We need the starboard half of the lid over an unmanned aircraft's nose bay; 100 a year. Datum: nose tip, x aft, y starboard, z up from the ground.

- Lower edge: the seam with the pod starts at z 386 and rises 4° aft for 667 mm. The rear edge then climbs at 49° to that line, round a corner of about 10 mm. Leave a 0.8 mm gap, shared equally.
- Pod half-width at the seam: 48 at x 24, 79 at 75, 105 at 155, 123 at 270, 131 at 420, 132 from 550.
- At the rear edge the pod's back is at z 559 to 560.
- On y 0 it is bonded to its mirror image; the glue line is 0.17 mm.
- A latch keeper is held by a 2.2 mm screw 600 mm along the seam and 13 above it. The screw bites in a 6 mm plywood pad bonded inside the lid.
- An aerial under the mirror-image half reaches z 543 at x 710, y −60.

Expect 0.55 kPa of suction, sun and daily handling.

The lid must carry on the pod's lines and meet a mirror image on the centre plane. I thermoform it from ABS sheet, over the same tool as the pod's half, so that both sides of the seam come from one surface. At 100 a year one forming tool is enough. The outside is painted in a light colour, as bare ABS turns brittle in the sun.

The wall is 1.4 mm. The tool pulls sideways, so the flat back falls by 1.5° outward from the centre plane to release. The crown rises to z 569 near x 420 and falls to about 559 at the rear. Over the aerial, 60 mm off the centre, the inside is at about z 550, which clears it by 7 mm.

Trimming takes 0.4 mm off the seam line, half of the gap. The centre edge stops 0.085 mm short of y 0, half of the glue line. One 2.5 mm hole passes the keeper's screw. The half has no ribs of its own, and bare it is too soft. Take the lowest 100 mm of its side as a strip 1 mm wide, held at the top, with E 2200 MPa and I 1.4³/12 = 0.229 mm⁴: the suction bows its free edge out by 0.00055 × 100⁴ / (8 × 2200 × 0.229) = 14 mm. So a closed rim of 4 mm plywood, 14 mm wide, must be bonded inside along the lower edge, and a 3 mm plywood arch on it at x 430, before the lid flies.

The model, in build123d:

```python
"""Starboard hatch half."""

import functools
import math
from bisect import bisect
from itertools import accumulate
from build123d import *

POD_WALL = 1.4
DRAFT = 1.5     # the flat belly and back lean this much from the mould's parting
PARTING = 0.17  # glue line between two formed halves
POD_END = 1332
POD_ROWS = [(0, 3, 376, 382, 379, 2, 2), (3, 18, 357, 400, 379, 2, 2), (10, 32, 339, 418, 379, 2, 2), (24, 48, 320, 438, 380, 2, 2.1),
            (45, 63, 305, 459, 382, 2, 2.2), (75, 79, 295, 483, 385, 2, 2.3), (110, 92, 290, 505, 388, 2, 2.4), (155, 105, 288, 528, 392, 2.1, 2.6),
            (210, 116, 287, 549, 396, 2.1, 2.8), (270, 123, 287, 562, 401, 2.2, 3), (340, 128, 287, 568, 406, 2.2, 3.3), (420, 131, 287, 569, 411, 2.3, 3.6),
            (550, 132, 287, 563, 420, 2.5, 4), (660, 132, 287, 560, 425, 2.6, 4.4), (780, 132, 287, 559, 425, 2.8, 4.8), (850, 132, 287, 559, 425, 3.1, 5),
            (900, 132, 287, 559, 425, 4.3, 5.2), (950, 132, 287, 559, 425, 8, 5.5), (1000, 132, 287, 559, 425, 9.5, 5.8),   # the shoulders flare over the wing's nose
            (1100, 132, 287, 558, 425, 8, 6), (1240, 132, 287, 558, 425, 6, 6), (1380, 132, 287, 558, 425, 6, 6)]
SILL_Z, SILL_SLOPE = 386, 4          # the hatch seam: its height at the nose, and how it rises aft
HATCH_LENGTH, HATCH_RAKE = 667, 49   # along the sill; the rear seam's angle to the sill
SEAM = 0.8
HATCH_LATCH_X = 600
LATCH_HOLES, KEEPER_HOLE, LATCH_GRIP, LATCH_RISE = (-11, -36), 13, 7, 4
SILL = Pos(0, 0, SILL_Z) * Rot(0, -SILL_SLOPE, 0)
SIDEWAYS = Location(Plane.XZ)   # lays a flat piece along the airstream


@functools.cache
def row_curves(rows):
    """Each row's place on its curve, and the slopes there. A round nose grows with the root of the station."""
    spot = (lambda x: math.sqrt(max(x - rows[0][0] + 0.08, 0))) if rows[0][1] < 5 else (lambda x: x)
    us = [spot(r[0]) for r in rows]
    rates = [[(v - u) / (ub - ua) for u, v in zip(a, b)] for a, b, ua, ub in zip(rows, rows[1:], us, us[1:])]
    return spot, us, [rates[0], *([2 * p * q / (p + q) if p * q > 0 else 0 for p, q in zip(a, b)] for a, b in zip(rates, rates[1:])), rates[-1]]


def row_at(rows, x):
    """The row at station x, on curves that pass through the given rows and never overshoot them."""
    spot, us, slopes = row_curves(tuple(rows))
    k = min(max(bisect(us, spot(x)) - 1, 0), len(us) - 2)
    h = us[k + 1] - us[k]
    t = (spot(x) - us[k]) / h
    return [x, *((1 + 2 * t) * (1 - t) ** 2 * a + t * (1 - t) ** 2 * h * p + t * t * (3 - 2 * t) * b + t * t * (t - 1) * h * q
                 for a, b, p, q in list(zip(rows[k], rows[k + 1], slopes[k], slopes[k + 1]))[1:])]


def skin_point(rows, x, turn, inset=0.0):
    """A point and its normal at station x, turn degrees round from the back (0) by starboard to the belly (180), on a face that lies inset under the outside."""
    def on(row, a):
        station, half, low, high, mid, above, below = row
        s, c = math.sin(math.radians(a)), math.cos(math.radians(a))
        rise, n = (high - mid, above) if c > 0 else (mid - low, below)
        r = (abs(s) ** n + abs(c) ** n) ** (-1 / n)
        lean = math.tan(math.radians(DRAFT)) * min(max((n - 2) / 0.25 if c > 0 and rows is POD_ROWS else (n - 2.6) / 0.6, 0), 1)
        return Vector(station, half * r * s, mid + (rise - lean * half * r * abs(s)) * r * c)
    over = x
    for _ in range(4 if inset else 1):
        row = row_at(rows, over)
        normal = (on(row_at(rows, over + 0.02), turn) - on(row, turn)).cross(on(row, turn + 0.1) - on(row, turn - 0.1)).normalized()
        over = max(x + normal.X * inset, rows[0][0])
    point = on(row, turn) - normal * inset
    return Vector(x, point.Y, point.Z), normal


def stations(rows, start, end, count):
    """Stations at even steps along the body's outline."""
    xs = [start + (end - start) * (k / 400) ** 2 for k in range(401)]
    fine = [row_at(rows, x) for x in xs]
    run = [0, *accumulate(math.hypot(b[0] - a[0], 2 * max(abs(v - u) for u, v in zip(a[1:4], b[1:4]))) for a, b in zip(fine, fine[1:]))]
    spots = [(min(bisect(run, s := run[-1] * k / (count - 1)) - 1, 399), s) for k in range(count)]
    return [xs[i] + (xs[i + 1] - xs[i]) * (s - run[i]) / (run[i + 1] - run[i]) for i, s in spots]


def half_ring(rows, x, inset=0.0, side=1, spots=16, parting=0.0):
    """One side of the section across x, from the back to the belly."""
    points = [skin_point(rows, x, 180 * k / spots, inset)[0] for k in range(spots + 1)]
    points = [Vector(x, side * p.Y if 0 < k < spots else parting, p.Z) for k, p in enumerate(points)]
    normals = [skin_point(rows, x, turn)[1] for turn in (0.11, 179.89)]
    ways = [Vector(0, side * n.Z, -n.Y).normalized() * (a - b).length for n, a, b in zip(normals, points[::spots], points[1::spots - 2])]
    return Edge.make_spline(points, ways, parameters=list(range(spots + 1)), scale=False)


def ring(rows, x, inset=0.0, side=0, spots=16):
    """The section across x; side 1 gives its starboard half, closed at the glue line."""
    edge = half_ring(rows, x, inset, 1, spots, side * PARTING / 2)
    return Wire([edge, Edge.make_line(edge @ 1, edge @ 0) if side else half_ring(rows, x, inset, -1, spots)])


def body(rows, start, end, count, inset=0.0, side=0, spots=16):
    """A smooth solid along x through the rows."""
    shift = inset * (rows[0][1] < 5 and start == rows[0][0])
    xs = stations(rows, start, end, count)
    return Solid.make_loft([ring(rows, x + shift * (end - x) / (end - start), inset, side, spots) for x in xs])


def half_shell(rows, start, end, count, wall, spots=16):
    """The starboard half of a body's skin, open at its end, and at its start unless that is a round nose."""
    skins = []
    for inset in (0, wall):
        half = body(rows, start, end, count, inset, 1, spots)
        skins.append(max(half.faces(), key=lambda f: f.bounding_box().size.Y * f.bounding_box().size.X))
    (front, back, keel, spine), (front_in, back_in, keel_in, spine_in) = (
        [*f.edges().sort_by(Axis.X)[::3], *f.edges().sort_by(Axis.X)[1:3].sort_by(Axis.Z)] for f in skins)
    low, high, low_in, high_in = (e.vertices().sort_by(Axis.X) for e in (keel, spine, keel_in, spine_in))
    line = lambda a, b: Edge.make_line(Vector(a), Vector(b))
    rims = [[back, back_in, line(low[1], low_in[1]), line(high[1], high_in[1])]]
    if rows[0][1] < 5:
        rims += [[front, line(low[0], high[0])], [front_in, line(low_in[0], high_in[0])],
                 [keel, spine, keel_in, spine_in, line(low[0], high[0]), line(low_in[0], high_in[0]), line(low[1], low_in[1]), line(high[1], high_in[1])]]
    else:
        rims += [[front, front_in, line(low[0], low_in[0]), line(high[0], high_in[0])],
                 *([a, b, line(p[0], q[0]), line(p[1], q[1])] for a, b, p, q in ((keel, keel_in, low, low_in), (spine, spine_in, high, high_in)))]
    return Solid(Shell([*skins, *(Face(Wire.combine(rim)[0]) for rim in rims)])).fix()


def turn_at(rows, x, z, inset=0.0):
    """How far round the body its starboard side passes the height z."""
    low, high = 0.2, 179.8
    for _ in range(18):
        turn = (low + high) / 2
        low, high = (turn, high) if skin_point(rows, x, turn, inset)[0].Z > z else (low, turn)
    return turn


def side_seat(rows, x, z, up=(0, 0, 1)):
    """The place that lies flat on a body's starboard side: x up, z outward."""
    point, normal = skin_point(rows, x, turn_at(rows, x, z))
    return Location(Plane(point, Vector(up) - normal * normal.dot(Vector(up)), normal))


def at(place, x=0.0, y=0.0, z=0.0):
    return (place * Pos(x, y, z)).position


def way(place, x=0.0, y=0.0, z=0.0):
    return at(place, x, y, z) - place.position


def peg(place, d, z0, z1):
    """A cylinder along the z of a place."""
    return place * Solid.make_cylinder(d / 2, abs(z1 - z0), Plane((0, 0, min(z0, z1))))


def prism(face, z0, z1, place=Location()):
    return place * Solid.extrude(Pos(0, 0, z0) * face, (0, 0, z1 - z0))


def latch_places(lever_seat, keeper_seat):
    """From the seats under the lever's middle and the keeper's screw: both places, with the loop drawn tight on the keeper's hook."""
    lever, keeper = lever_seat * Pos(-sum(LATCH_HOLES) / 2, 0, 0), keeper_seat * Pos(-KEEPER_HOLE, 0, 0)
    slack = at(keeper.inverse() * lever, LATCH_GRIP, 0, LATCH_RISE)
    return lever, keeper * Pos(slack.X - LATCH_GRIP, slack.Y, 0)


HATCH_LATCH = latch_places(*(side_seat(POD_ROWS, p.X, p.Z, way(SILL, z=1)) for p in (at(SILL, HATCH_LATCH_X, 0, z) for z in (sum(LATCH_HOLES) / 2, KEEPER_HOLE))))


def keeper_hole(keeper):
    return keeper * Pos(KEEPER_HOLE, 0, 0), 2.5


def drilled(holes, reach=6):
    """Cutters for holes given as (place on the outside with z outward, diameter)."""
    return [peg(place, d, -reach, reach) for place, d in holes]


SIDE_VIEW = SIDEWAYS.inverse()


def hatch_zone(grow):
    """The hatch as seen from the side, its lower and rear edges moved out by grow; a negative value trims them."""
    rake = math.radians(HATCH_RAKE)
    corner = HATCH_LENGTH + grow * math.tan(rake / 2)
    zone = Face(Wire.make_polygon([(-60, -grow), (corner, -grow), (corner + 280 / math.tan(rake), 280 - grow), (-60, 280 - grow)]))
    return SIDE_VIEW * SILL * SIDEWAYS * zone.fillet_2d(10.5 + grow, [zone.vertices().group_by(Axis.Y)[0].sort_by(Axis.X)[-1]])


@functools.cache
def pod_skin():
    return half_shell(POD_ROWS, 0, POD_END, 56, POD_WALL)


@functools.cache
def make_starboard_hatch_half():
    with BuildPart() as half:
        add(pod_skin())
        add(prism(hatch_zone(-SEAM / 2), -150, 10, SIDEWAYS), mode=Mode.INTERSECT)
        add(drilled([keeper_hole(HATCH_LATCH[1])]), mode=Mode.SUBTRACT)
    return half.part


result = make_starboard_hatch_half()
```
